Two joints of an underwater arm each have a small frameless motor driving a strain wave gear. The motor's shaft must be hollow, because a 4 mm wire tube runs through it. Heights are from the gear's mounting face, upward to the motor.

- Wave generator: 7 mm bore, from -3 to 5.3 mm. Two M2 set screws, 90 degrees apart, sit at -1.5 mm.
- Ball bearings 7 x 11 x 3 at 5.3 to 8.3 mm and at 19.3 to 22.3 mm.
- Magnet rotor: 9 mm bore, 9 mm long, starting at 9.8 mm, to be bonded.
- Torque 0.063 N m, 0.2 at peak; up to 3,000 rpm, both ways.
- The wave generator must not creep off the shaft. Below it there is room down to -5 mm.
- Dry. 400 a year.

A 5 mm bore clears the wire tube by 0.5 mm all round and leaves 1 mm of wall under the 7 mm seats. With so little wall I want steel: set screws would bruise aluminium, and torque is no problem at 0.2 N m. The shaft is turned from 316 bar and drilled through, 27.1 mm long.

Both bearing seats are 6.99 mm. Between them the shaft is 8.96 mm for the rotor, with room for adhesive. A 10.5 mm collar, 1 mm wide, gives the rotor a stop at the right height. Below the collar, a 0.5 mm step back to 8.96 mm meets only the front bearing's inner ring.

Two milled flats, 0.25 mm deep, take the wave generator's set screws and carry its torque. Under its hub a 6.7 mm groove holds a standard 7 mm circlip, so the generator can't creep off even if a screw loosens.

The model, in OpenSCAD:

```openscad
// Rotor shaft.

$fn = 96;
eps = 0.01;

EDGE = 0.3;
// off the shaft: spigots, bonded seats, bearing journals
SLIP = 0.04;
BOND = 0.04;
SNUG = 0.01;
WAVE_HUB_L = 3;
FLAT_R = 3.25;
FLAT_L = 4.8;
FLAT_ANGLES = [0, 90];
// DIN 471 for 7 mm
CLIP_GROOVE_D = 6.7;
CLIP_GROOVE_W = 0.9;
CLIP_T = 0.8;
SHAFT_D = 7;
SHAFT_BORE = 5;
SHAFT_BORE_EDGE = 0.2;
SHAFT_BEARING_W = 3;
FRONT_BEARING_Z = 5.3;
ROTOR_BORE = 9;
ROTOR_Z = 9.8;
REAR_BEARING_Z = 19.3;
COLLAR_D = 10.5;
COLLAR_EDGE = 0.15;
SHOULDER_L = 0.5;
SHOULDER_EDGE = 0.1;

FRONT_BEARING_TOP = FRONT_BEARING_Z + SHAFT_BEARING_W;

module half_section() {
    top = REAR_BEARING_Z + SHAFT_BEARING_W;
    end = -FLAT_L;
    bore = SHAFT_BORE / 2;
    journal = (SHAFT_D - SNUG) / 2;
    seat = (ROTOR_BORE - BOND) / 2;
    collar = COLLAR_D / 2;
    collar_z = FRONT_BEARING_TOP + SHOULDER_L;
    groove_top = -WAVE_HUB_L + CLIP_GROOVE_W - CLIP_T - SLIP;

    difference() {
        polygon([
            // bore, from the top down
            [bore + SHAFT_BORE_EDGE, top],
            [bore, top - SHAFT_BORE_EDGE],
            [bore, end + SHAFT_BORE_EDGE],
            [bore + SHAFT_BORE_EDGE, end],
            // front journal
            [journal - EDGE, end],
            [journal, end + EDGE],
            [journal, FRONT_BEARING_TOP],
            // bearing shoulder
            [seat - SHOULDER_EDGE, FRONT_BEARING_TOP],
            [seat, FRONT_BEARING_TOP + SHOULDER_EDGE],
            [seat, collar_z],
            // collar
            [collar - COLLAR_EDGE, collar_z],
            [collar, collar_z + COLLAR_EDGE],
            [collar, ROTOR_Z - COLLAR_EDGE],
            [collar - COLLAR_EDGE, ROTOR_Z],
            // rotor seat
            [seat, ROTOR_Z],
            [seat, REAR_BEARING_Z - EDGE],
            [seat - EDGE, REAR_BEARING_Z],
            // rear journal
            [journal, REAR_BEARING_Z],
            [journal, top - EDGE],
            [journal - EDGE, top]
        ]);
        // clip groove
        translate([CLIP_GROOVE_D / 2, groove_top - CLIP_GROOVE_W])
            square([1, CLIP_GROOVE_W]);
    }
}

difference() {
    rotate_extrude() half_section();

    // flats for the wave generator's set screws
    for (a = FLAT_ANGLES)
        rotate([0, 0, a])
            translate([FLAT_R, -SHAFT_D / 2, -FLAT_L - eps])
                cube([1, SHAFT_D, FLAT_L + eps]);
}
```
